Behind a linear base, this part closes the end and carries the servo in line with the ball screw. Measured from the screw's axis and the base's rear face, that face is 150 mm wide, 34 up and 42 down, with M5 threads 50 and 66 to each side, 36 down, and M4 threads 66 out, 29.5 up. A bearing retainer of 51.95 mm diameter stands 5.7 proud on the axis. A coupling, 40 mm in diameter, lies from 18 to 68 behind the face; its clamp screws, at 27.5 and 58.5, are tightened from above. The servo has an 80 mm square flange, a 70 × 3 pilot, four 6.6 holes on 90 and a shaft 35 long that must fill the coupling's last 19 mm. Torque peaks at 7.2 N m, and about 1,700 N of screw thrust can push on the front. The yearly need is 120.

Screw and motor shaft must line up within what a jaw coupling forgives. So one block of 6061-T6 carries both locating bores, 52 mm for the retainer and 70 mm for the servo, and both are bored in one set-up. A plate with a separate housing would add a joint between them.

The front is a plate 12 mm thick over the full end face. Behind it an 80 mm wide housing runs to 84 mm, where the shaft's end lies at 49 mm and just fills its hub. The 54 mm bore leaves 7 mm round the coupling and 13 mm of wall at the sides. A window in the top, 44 × 50 mm, spans exactly the coupling's length, so both clamp screws can be reached. Four M3 threads round it take a lid.

The thrust tries to tip the plate about its lower edge. The four M5 screws, 6 mm above it, see 1,700 × 42 / 6 / 4 = 3,000 N each, within a tightened M5's clamping force.

The model, in CadQuery:

```python
"""X motor seat. The left base's rear plate and the coupling's housing in one. y = 0 is the base's rear face; z = 0 lies 34 above the screw's axis"""

import cadquery as cq

PITCH = {3: 0.5, 6: 1.0}
CLEAR = {4: 4.5, 5: 5.5}
LEAD_IN = 0.5
LEFT_WIDTH, LEFT_HEIGHT = 150, 76
LEFT_PORTS, LEFT_TOP_PORT = ((50, 6), (66, 6)), 66
MOTOR_PLATE = 12
TOP_PORT_Z = -4.5
AXIS_Z = -34  # ball screw 20 x 10
RETAINER_D = 52
SERVO_FRAME, SERVO_PILOT, SERVO_PILOT_L, SERVO_PCD = 80, 70, 3, 90  # 80 mm servo flange
SEAT_L, SEAT_BORE, SEAT_WINDOW, SEAT_WINDOW_Y = 84, 54, (44, 50, 9), 43  # the X motor's seat
SEAT_LID_SCREWS = (54, 50)


def both(x):
    return (-x, x)


def drilled(body, d, depth, plane, points):
    return body.copyWorkplane(plane).pushPoints(points).hole(d, depth)


def tapped(body, size, depth, plane, points):
    """Blind threads; the tap drill goes three pitches deeper."""
    body = drilled(body, size, depth, plane, points)
    return drilled(body, size - PITCH[size], depth + 3 * PITCH[size], plane, points)


def body_ports():
    return [(s * x, z - LEFT_HEIGHT) for x, z in LEFT_PORTS for s in both(1)]


def top_ports():
    return [(x, TOP_PORT_Z) for x in both(LEFT_TOP_PORT)]


def corners(width, height):
    return [(x, y) for x in both(width / 2) for y in both(height / 2)]


SEAT_TOP = AXIS_Z + SERVO_FRAME / 2

rear = cq.Workplane("XZ")
front = cq.Workplane("ZX", origin=(0, SEAT_L, AXIS_Z))
top = cq.Workplane("XY", origin=(0, SEAT_WINDOW_Y, SEAT_TOP))

plate = cq.Workplane("XY", origin=(0, 0, -LEFT_HEIGHT)).box(
    LEFT_WIDTH, MOTOR_PLATE, LEFT_HEIGHT, centered=(True, False, False)
)
housing = cq.Workplane("XY", origin=(0, 0, -LEFT_HEIGHT)).box(
    SERVO_FRAME, SEAT_L, LEFT_HEIGHT + SEAT_TOP, centered=(True, False, False)
)

# H7 bores with a lead-in
pilot_y = SEAT_L - SERVO_PILOT_L - 1
bores = (
    cq.Workplane("XY", origin=(0, 0, AXIS_Z))
    .polyline([
        (0, 0),
        (RETAINER_D / 2 + LEAD_IN, 0),
        (RETAINER_D / 2, LEAD_IN),
        (RETAINER_D / 2, MOTOR_PLATE),
        (SEAT_BORE / 2, MOTOR_PLATE),
        (SEAT_BORE / 2, pilot_y),
        (SERVO_PILOT / 2, pilot_y),
        (SERVO_PILOT / 2, SEAT_L - LEAD_IN),
        (SERVO_PILOT / 2 + LEAD_IN, SEAT_L),
        (0, SEAT_L),
    ])
    .close()
    .revolve(360, (0, 0, 0), (0, 1, 0))
)

window_x, window_y, window_r = SEAT_WINDOW
window = (
    cq.Workplane("XY", origin=(0, SEAT_WINDOW_Y, AXIS_Z))
    .box(window_x, window_y, SERVO_FRAME / 2, centered=(True, True, False))
    .edges("|Z")
    .fillet(window_r)
)

seat = plate.union(housing).cut(bores).cut(window)
servo_pitch = SERVO_PCD / 2**0.5
seat = tapped(seat, 6, 14, front, corners(servo_pitch, servo_pitch))
seat = tapped(seat, 3, 6, top, corners(*SEAT_LID_SCREWS))
seat = drilled(seat, CLEAR[5], MOTOR_PLATE, rear, body_ports())
seat = drilled(seat, CLEAR[4], MOTOR_PLATE, rear, top_ports())

result = seat
```
